- Job: carry a filter cartridge over the inlet of an upright can, and tie the inlet pipe's top to the shell so that the can does not rock.
- Datum: pipe axis and the pipe's top end. The seat's top face lies level with it, so that spray oil runs back down the pipe.
- Pipe 114.3 mm outside; shell 416 mm bore.
- On top: the cartridge's rubber ring, 222 to 238 mm, pressing with 3 kN. It must also earth the cartridge's lower end.
- Also on top: two bridge feet, 50 mm wide, bearing 68 to 90 mm either side of the axis and pulling up 4.9 kN together; four 5 mm fins, 66 to 99 mm from the axis, at 45° to the feet.
- Below: an oil sump. Oil drips from the 260 mm cartridge into it. Its drain, 178 mm off the axis and square to the line of the feet, must be reachable for wiping.
- Sideways: 1 g gives 116 N m, taken with a floor 62 mm lower: 1.9 kN.
- Oil, water, 5 to 80 °C. 300 a year.

One flat plate does both jobs: a 260 mm disc for the cartridge, and six arms out to the shell. It is laser cut from 5 mm S235, which welds readily to pipe, shell, feet and fins.

The disc reaches 11 mm beyond the rubber ring, so the ring bears on its full width. It has no raised edge at the centre, and oil can run into the pipe.

The arms are 60 mm wide. The sideways load pulls them in their own plane, where a plate is stiffest: 1.9 kN on even a single arm is 1,900 / (60 x 5) = 6 MPa. Corners of 10 mm radius ease the stress at their roots. They end 0.2 mm short of the shell, for welding.

Between the arms are six windows of about 9,000 mm² each. Oil falls through them, and a hand with a rag gets to the sump. Two arms lie in line with the feet, which puts the drain in the middle of a window.

The plate is powder coated, but masked under the rubber ring to earth the cartridge.

The part in CadQuery (millimetres):

```python
"""Cartridge seat. Its arms tie the top of the standpipe to the shell, so that the can does not rock on its flat floor.

z = 0 is the underside, 5 mm below the pipe's top end; x runs along the line of the bridge feet.
"""

import math

import cadquery as cq

SHELL_D = 420
SHEET_T = 2
PLATE_T = 5
FIT_UP = 0.4  # play on the diameter of welded joints; the kerf offset is set to suit each lot of pipes and shells
PIPE_D = 114.3
SEAT_D = 260
ARMS, ARM_W, ARM_ROOT = 6, 60, 10
SHELL_BORE = SHELL_D - 2 * SHEET_T
FLOOR_D = SHELL_BORE - FIT_UP
PIPE_HOLE = PIPE_D + FIT_UP

arm = cq.Workplane("XY").box(SHELL_D / 2, ARM_W, PLATE_T, centered=(False, True, False))

part = cq.Workplane("XY").circle(SEAT_D / 2).extrude(PLATE_T)
for i in range(ARMS):
    part = part.union(arm.rotate((0, 0, 0), (0, 0, 1), i * 360 / ARMS))

# arm roots, where the arms leave the round seat
part = (
    part.edges("|Z")
    .filter(lambda e: math.hypot(e.Center().x, e.Center().y) < SEAT_D / 2 + 1)
    .fillet(ARM_ROOT)
)

result = (
    part.intersect(cq.Workplane("XY").circle(FLOOR_D / 2).extrude(PLATE_T))
    .cut(cq.Workplane("XY").circle(PIPE_HOLE / 2).extrude(PLATE_T))
)
```
